Please draw the left side rail of a delivery robot's welded frame. Distances run from its front end, which butts against a cross tube. More cross tubes, 40 mm high, meet its inner side at 90, 330, 650, 890, 1,000 and 1,310 mm; the rear cover's inner face is at 1,331. A flat deck lies on top.

A side skirt is held by M5 screws at 20 and 1,315, at mid-height. Two distance sensors in the skirt reach 16 mm into the rail at 490 and 1,259, 2 mm below mid-height. Each body is 40 x 20 mm with fully rounded ends, and the skirt moves a little with heat. Their cables leave inward through sealing grommets for a 20 mm hole. The worst load is 2 kN down at 650, with the wheels holding the rail up at 90 and 890. It lives in salt spray. 30 a year.

Square tube of 40 x 40 x 3 mm in 6061-T6 matches the cross tubes' height, so deck and welds meet flush. It is sawn to 1,330 mm, 1 mm short of the rear cover.

The load bends it most at 650: 2 kN x 560 x 240 / 800 = 336 N m. Over 5,100 mm³ that is 66 MPa, against roughly 110 MPa for this alloy beside a weld.

The sensors get routed slots of 48 x 24 mm in the outer wall only. That leaves 4 mm at each end and 2 mm above and below for the skirt's movement. The slots lie near mid-height, where bending stress is low, so the section loses little. The inner wall has plain 20 mm holes for the grommets. A 3 mm wall is thin for an M5 thread, so the skirt's two holes are 7 mm, for rivet nuts.

CAD program (CadQuery, mm):

```python
"""Left rail.

x points outward, y to the rear, and z = 0 is mid-height. The front end lies at y = -5, so each y is 5 less than the distance from that end.
"""

import cadquery as cq

DECK_Z = 600
LOCKER_L = 1330
FRONT_Y = 30
WHEELBASE = 910
MID_Y = FRONT_Y + WHEELBASE / 2
RIVET_NUT = {5: (7, 10, 1, 12, 5.5), 8: (11, 16, 1.5, 16.5, 8)}  # hole, head, head height, length, thread
BULKHEAD_Y = 75
TUBE = 40
TUBE_WALL = 3
DECK_T = 2
RAIL_TOP = DECK_Z - DECK_T
RAIL_Z, RAIL_FRONT, RAIL_REAR = RAIL_TOP - TUBE / 2, FRONT_Y - BULKHEAD_Y + TUBE, LOCKER_L - 5
SKIRT_SCREW_Y = (15, 1310)
SIDE_SONAR_Y, SIDE_SONAR_Z, SONAR_WINDOW, RAIL_HOLE = (MID_Y, 1254), RAIL_Z - 2, (48, 24), 20


def box_tube(w, h, wall, length, plane="XY", origin=(0, 0, 0)):
    return (
        cq.Workplane(plane, origin=origin)
        .rect(w, h)
        .rect(w - 2 * wall, h - 2 * wall)
        .extrude(length / 2, both=True)
    )


middle = (RAIL_FRONT + RAIL_REAR) / 2
sonar_places = [(y, SIDE_SONAR_Z - RAIL_Z) for y in SIDE_SONAR_Y]

screw_holes = (
    cq.Workplane("YZ")
    .pushPoints([(y, 0) for y in SKIRT_SCREW_Y])
    .circle(RIVET_NUT[5][0] / 2)
    .extrude(TUBE)
)
sonar_windows = cq.Workplane("YZ").pushPoints(sonar_places).slot2D(*SONAR_WINDOW).extrude(TUBE)
rail_holes = cq.Workplane("YZ").pushPoints(sonar_places).circle(RAIL_HOLE / 2).extrude(-TUBE)

rail = (
    box_tube(TUBE, TUBE, TUBE_WALL, RAIL_REAR - RAIL_FRONT, "XZ", (0, middle, 0))
    .cut(screw_holes)
    .cut(sonar_windows)
    .cut(rail_holes)
)

result = rail
```
